This plate is one flank of the trunk frame in a small humanoid, and everything in the trunk hangs on it. Coordinates are x forward and z up from the hip axis.

- Pelvis bridges, inner face: M4 at x = -6 and -78, z = 115.5 and 123.5.
- Back plate on the edge x = -54: M3 at z = 196, 234, 282. Other screws end there, and with their tolerances may stand proud, at z = 180, 217, 248, 272.
- Tray on the edge x = 30: M3 at z = 165, 250.
- Top plate on the edge z = 295: M3 at x = -38, 20.
- Shoulder mount, outer face: M3 at (22, 272), (-8, 258), (-34, 259).
- Skin, outer face: M3 at (-46, 160), (22, 224).
- Lead clip, inner face: M3 at (-20, 291).
- Leads, through the plate: the arm's near (-30, 275); on the right also the stop button's near (-15, 212) and the main switch's near (-16, 187).

The leg puts in up to 34 N m about the hip axis. Ten a year; the same plate should serve left and right.

Three neighbours screw into the plate's edges, and that sets its thickness. At 6 mm an M3 thread has 1.5 mm of metal on either side. I laser-cut the outline from 6061-T6 and then drill and tap the face and three edges.

The body fills the 84 mm between back plate and tray. A tail runs back to x = -82.5 to reach the rear bridge.

Three windows lighten it and let the leads through. Their rims stay at least 14 mm wide where edge screws enter, because an 8 mm thread with its drill run-out is about 10 mm deep. A 26 mm band between the upper two windows carries the shoulder mount's rear screws.

Beside the middle window, 34 N m becomes a push and a pull of about 490 N in two posts some 70 mm apart. The rear post is weakest at an edge screw, whose hole leaves 14 × 6 - 3 × 10 = 54 mm², so it sees 490 / 54 = 9 MPa.

Notches in the rear edge, 2.5 mm in radius, make room for the screw tips from behind. All face threads go right through, so one plate fits either side.

The part in CadQuery (millimetres):

```python
"""Frame side."""

import cadquery as cq

HIP_SETBACK = 42
CLEARANCE = {2: 2.4, 2.5: 2.9, 3: 3.4, 4: 4.5}
PITCH = {2.5: 0.45, 3: 0.5, 4: 0.7, 6: 1.0, 16: 1.0}
BRIDGE_SPREAD = 36
BRIDGE_END_BOLTS = (115.5, 123.5)
SIDE_T, BACK_X, TRAY_X, TOP_Z = 6, -54, 30, 295
SIDE_TAIL = [(BACK_X, 152, 10), (-82.5, 127, 3), (-82.5, 111, 3), (0, 111, 3)]
TRAY_Z = (151, 281)
SIDE_WINDOWS = [[(-36, 146), (15, 146), (15, 190), (-36, 190)], [(-40, 200), (15, 200), (15, 240), (-40, 240)], [(-39, 266), (10, 266), (10, 281), (-39, 281)]]
BACK_BOLTS, TRAY_BOLTS, TOP_BOLTS, EDGE_THREAD, TIP_RELIEF = (196, 234, 282), (165, 250), (-38, 20), 8, 2.5
MOUNT_BOLTS = ((22, 272), (-8, 258), (-34, 259))
SHELL_BOLTS = ((-46, 160), (22, 224))
CAGE_BOLTS = (180, 248, 272)
BACK_MARKERS = (302, 217)
FRAME_CLIP = (-20, 291)


def side_plane():
    """Sketches in x and z; an extrusion runs inward from the outer face."""
    return cq.Workplane("XZ", origin=(0, SIDE_T / 2, 0))


def through_holes(places, d):
    return side_plane().pushPoints(places).circle(d / 2).extrude(SIDE_T)


def blind_tapped_hole(d, depth):
    """A thread of this depth, and the core drill's run-out beneath it."""
    core, floor = (d - PITCH[d]) / 2, depth + 3 * PITCH[d]
    return (
        cq.Workplane("XZ")
        .polyline([(0, 0), (d / 2, 0), (d / 2, -depth), (core, -depth), (core, -floor), (0, -floor - 0.6 * core)])
        .close()
        .revolve(360, (0, 0, 0), (0, 1, 0))
    )


side_foot_holes = [(s * BRIDGE_SPREAD - HIP_SETBACK, z) for s in (1, -1) for z in BRIDGE_END_BOLTS]
side_face_threads = [*MOUNT_BOLTS, *SHELL_BOLTS, FRAME_CLIP]

# corners as (x, z, corner radius)
corners = [*SIDE_TAIL, (TRAY_X, TRAY_Z[0] - 3, 3), (TRAY_X, TOP_Z, 1), (BACK_X, TOP_Z, 1)]
side = side_plane().polyline([(x, z) for x, z, _ in corners]).close().extrude(SIDE_T)
for x, z, r in corners:
    side = side.edges(cq.selectors.NearestToPointSelector((x, 0, z))).fillet(r)

for window in SIDE_WINDOWS:
    side = side.cut(side_plane().polyline(window).close().extrude(SIDE_T).edges("|Y").fillet(5))

# room for the tips of the screws from behind
side = side.cut(through_holes([(BACK_X, z) for z in CAGE_BOLTS + BACK_MARKERS], 2 * TIP_RELIEF))

side = side.cut(through_holes(side_foot_holes, CLEARANCE[4]))
side = side.cut(through_holes(side_face_threads, 3))

edge_thread = blind_tapped_hole(3, EDGE_THREAD)
back_thread = edge_thread.rotate((0, 0, 0), (0, 1, 0), -90)
tray_thread = edge_thread.rotate((0, 0, 0), (0, 1, 0), 90)
for z in BACK_BOLTS:
    side = side.cut(back_thread.translate((BACK_X, 0, z)))
for z in TRAY_BOLTS:
    side = side.cut(tray_thread.translate((TRAY_X, 0, z)))
for x in TOP_BOLTS:
    side = side.cut(edge_thread.translate((x, 0, TOP_Z)))

result = side
```
